This is the rear lid of a camera pod on a patrol robot. It closes an aluminium tube and comes off when a camera is changed.

- The tube's end is 80 × 94 mm with 6 mm corners. Its walls are 5 mm thick at the sides and 3 mm at top and bottom, with a screw port 11 mm square in each corner. M3 threads, 9 mm deep, stand on a 67 × 81 mm rectangle.
- A rubber gasket 1 mm thick lies between. It covers the tube's rim, has 6.4 mm holes round the screws, and must end up 0.8 mm thick.
- The camera ends 5 mm inside the tube. Its leads leave from its side and run out through the pod's tilt shaft, so none lies behind it.
- A sunshield reaches 21 mm past the tube's end, and the lid should stay under it.
- No screw head may stand out.
- Hose jets, -20 to +55 °C; white.
- Two per robot, 300 a year.

The gasket needs a flat rim and an exact squeeze, so I mill the lid from 6061-T6 plate, in two set-ups. Round each screw a land 6 mm across stands 0.8 mm proud. It passes through the gasket and seats on the tube, so the squeeze doesn't depend on how hard the screws are driven.

The lid is 11 mm thick, within the sunshield's reach. Its rim has to press the gasket between screws up to 81 mm apart, and at 11 mm it bends about a tenth as far as the edge of a flat 5 mm plate would: (5/11)³ = 0.09. From behind it is hollowed 6 mm deep over 58 × 82 mm. That takes 76 g off the pod, which the tilt drive has to carry. With the 5 mm in the tube and the 0.8 mm gap, the camera stands 11.8 mm clear of the lid. The rim that remains is 11 mm wide at the sides and 6 mm at top and bottom, wider than the tube's walls, and the 11 mm at the sides just covers the screw ports, so the gasket is backed everywhere.

Countersunk M3 × 20 screws lie flush and reach about 8 mm into the tube.

The part in FreeCAD (millimetres):

```python
"""Pod back. Its outer face is up; z = 0 is the rim that presses the gasket, 0.8 off the tube's end."""

import FreeCAD as App
import Part
from FreeCAD import Vector


def grid_of(dx, dy, x=0, y=0):
    return [(x + i * dx / 2, y + j * dy / 2) for i, j in ((-1, -1), (1, -1), (1, 1), (-1, 1))]


POD = (98, 80, 94)
POD_R = 6
POD_CAP_T = 11
GASKET_GAP = 0.8
POD_LAND_D = 6
POD_SCREWS = grid_of(67, 81)
CLEAR = {3: 3.4, 4: 4.5, 5: 5.5, 6: 6.6, 8: 9}


def holes(points, d, z0, z1):
    """Plain holes along z."""
    return [Part.makeCylinder(d / 2, abs(z1 - z0), Vector(x, y, min(z0, z1))) for x, y in points]


def countersunk(points, d, z0, z1):
    """Holes for ISO 10642 screws, with their heads at z0."""
    heads = [Part.makeCone(1.12 * d, d / 2, 0.62 * d, Vector(x, y, z0), Vector(0, 0, z1 - z0)) for x, y in points]
    return holes(points, CLEAR[d], z0, z1) + heads


def boss(points, d, z0, z1):
    return [Part.makeCylinder(d / 2, abs(z1 - z0), Vector(x, y, min(z0, z1))) for x, y in points]


def panel(width, height, r, z0, z1):
    """A plate with rounded corners, from z0 to z1."""
    box = Part.makeBox(width, height, z1 - z0, Vector(-width / 2, -height / 2, z0))
    corners = [e for e in box.Edges if abs(e.Vertexes[0].Z - e.Vertexes[1].Z) > 1e-6]
    return box.makeFillet(r, corners)


_, w, h = POD
cap = panel(w, h, POD_R, 0, POD_CAP_T)
cap = cap.cut(panel(w - 22, h - 12, 7, 0, POD_CAP_T - 5))
cap = cap.multiFuse(boss(POD_SCREWS, POD_LAND_D, -GASKET_GAP, 0)).removeSplitter()
cap = cap.cut(countersunk(POD_SCREWS, 3, POD_CAP_T, -GASKET_GAP))

result = cap.removeSplitter()
Part.show(result)
```
